A column stands on a sliding table, and a cable chain beside the table must follow it. This part ties the chain's moving end to the table. With x across the table from the column's axis, y along the travel, and heights from the table's top, the table ends at x = 86. The column's foot takes up everything to x = 42. The chain's end clamp is 36 mm wide in x, 20 long and 20 high; its underside is at height 40, and one M4 screw goes down through its middle at x = 112, y = 10. The slide moves 79 mm each way at 30 mm/s. Chain and cables weigh under 1 kg, but someone may lean on them with 100 N. It works indoors among chips, and 20 a year are wanted.

The clamp hangs outside the table and 40 mm above it, which asks for a Z: a foot on the table, an upright at its edge, and a shelf outward. Two bends in 4 mm S355 plate make it, cut by laser, drilled and tapped after bending so that the holes agree, and powder-coated.

The foot begins at x = 50, which keeps 8 mm from the column's foot, and has two 4.5 mm holes at x = 64, 24 mm apart, so that the chain cannot twist it. The upright's outer face is at 88. The shelf's top is at 40 mm and runs to x = 131, just past the clamp.

The bracket is 40 mm wide. With 100 N at the clamp's screw, some 26 mm from the upright, the shelf bends with 2.6 Nm, or 24 MPa. At 4 mm the plate also holds the clamp's M4 thread without a nut.

CAD program (OpenSCAD, mm):

```openscad
// Foot bracket. Takes the moving end of the cable chain beside the table along with the column

$fn = 96;

CLEARANCE_M4 = 4.5;
BLOCK_H = 30;
SADDLE_H = 42;
SLIDE_PLATE = 15;
TABLE_H = BLOCK_H + SADDLE_H;
X_SEAT = 378;
Y_SEAT = 478;
Y_END_HALF = 88;
LOOP_PITCH = 18;
CLAMP_H = 20;
CARRIER_T = 4;
Y_LOOP_X = 112;
Y_LOOP_R = 68;
Y_CLAMP = 10;
X_TABLE_TOP = X_SEAT + TABLE_H + SLIDE_PLATE;
Y_LOOP_LOW = X_TABLE_TOP + CARRIER_T + CLAMP_H / 2;
Y_LOOP_HIGH = Y_LOOP_LOW + 2 * Y_LOOP_R;
FOOT_SCREWS = [[64, Y_CLAMP - 12], [64, Y_CLAMP + 12]];
FOOT_Z = Y_SEAT + TABLE_H + SLIDE_PLATE;
FOOT_RISE = Y_LOOP_HIGH - CLAMP_H / 2 - FOOT_Z;

FOOT_START = 50;
FOOT_END = Y_LOOP_X + LOOP_PITCH + 1;
FOOT_WIDTH = 40;
BEND_R = CARRIER_T;  // inner radius
eps = 0.01;

function arc(centre, r, from, to, steps = $fn / 4) =
    [for (i = [0 : steps])
        let (a = from + (to - from) * i / steps)
        centre + r * [cos(a), sin(a)]];

// The section of the bent sheet, as (x, z)
module folded() {
    outer_r = BEND_R + CARRIER_T;
    low = [Y_END_HALF - outer_r, outer_r];
    high = [Y_END_HALF + BEND_R, FOOT_RISE - outer_r];

    polygon(concat(
        [[FOOT_START, 0]],
        arc(low, outer_r, -90, 0),
        arc(high, BEND_R, 180, 90),
        [[FOOT_END, FOOT_RISE - CARRIER_T], [FOOT_END, FOOT_RISE]],
        arc(high, outer_r, 90, 180),
        arc(low, BEND_R, 0, -90),
        [[FOOT_START, CARRIER_T]]
    ));
}

// A hole down through the sheet whose top face is at z
module drill(p, z, d) {
    translate([p.x, p.y, z - CARRIER_T - eps])
        cylinder(d = d, h = CARRIER_T + 2 * eps);
}

difference() {
    translate([0, Y_CLAMP, 0])
        rotate([90, 0, 0])
            linear_extrude(height = FOOT_WIDTH, center = true)
                folded();

    for (p = FOOT_SCREWS)
        drill(p, CARRIER_T, CLEARANCE_M4);
    drill([Y_LOOP_X, Y_CLAMP], FOOT_RISE, 4);
}
```
